- Holds a fixed escape ladder off the side of a mine truck's radiator housing. Each ladder hangs on two of these, one near its foot and one near its top, and on nothing else.
- Datum: the housing's upright side, steel plate 10 mm thick.
- The ladder's near stile is an upright steel face parallel to the datum, 120 mm away and 120 mm deep.
- The ladder is 540 mm wide, so its middle is 390 mm from the datum.
- Load: a person with tools, 150 kg, doubled for a jump, plus the ladder's own 80 kg. One stay may have to take it all.
- Vibration, dust, mud.
- 200 a year.

The stay is a short cantilever. In the worst case it carries 3.7 kN at 390 mm, or 1.5 kN m where it meets the housing.

A square tube of 50 x 50 x 5 mm has a section modulus of about 10,800 mm³, which gives 135 MPa. That is comfortable for S355. A flat bar could match it in one direction, but the ladder also shakes fore and aft and twists as someone climbs, and a closed tube is stiff against all of that.

Both faces are upright and parallel, so the stay is a plain saw cut 120 mm long with square ends, welded all round. At 50 mm wide it fits on the 120 mm stile with room for the weld on both sides.

The part in FreeCAD (millimetres):

```python
"""Ladder stay."""

import FreeCAD as App
import Part
from FreeCAD import Vector

SHROUD_HALF = 1850
LADDER_X = 2250
LADDER_W = 540


def box_section(w, h, wall, r=None):
    return dict(w=w, h=h, wall=wall, r=r or 2 * wall)


def rounded_bar(w, h, r, length):
    """A solid bar along z, centred on the axis, with its long edges rounded."""
    bar = Part.makeBox(w, h, length, Vector(-w / 2, -h / 2, 0))
    return bar.makeFillet(r, [e for e in bar.Edges if e.BoundBox.ZLength > length / 2])


def sawn(section, length):
    """A length of stock section along z."""
    w, h, wall, r = section["w"], section["h"], section["wall"], section["r"]
    outer = rounded_bar(w, h, r, length)
    inner = rounded_bar(w - 2 * wall, h - 2 * wall, r - wall, length)
    return outer.cut(inner)


SMALL_SQUARE = box_section(50, 50, 5)


def make_ladder_stay():
    return sawn(SMALL_SQUARE, LADDER_X - LADDER_W / 2 - SHROUD_HALF - 10)


result = make_ladder_stay()
Part.show(result)
```
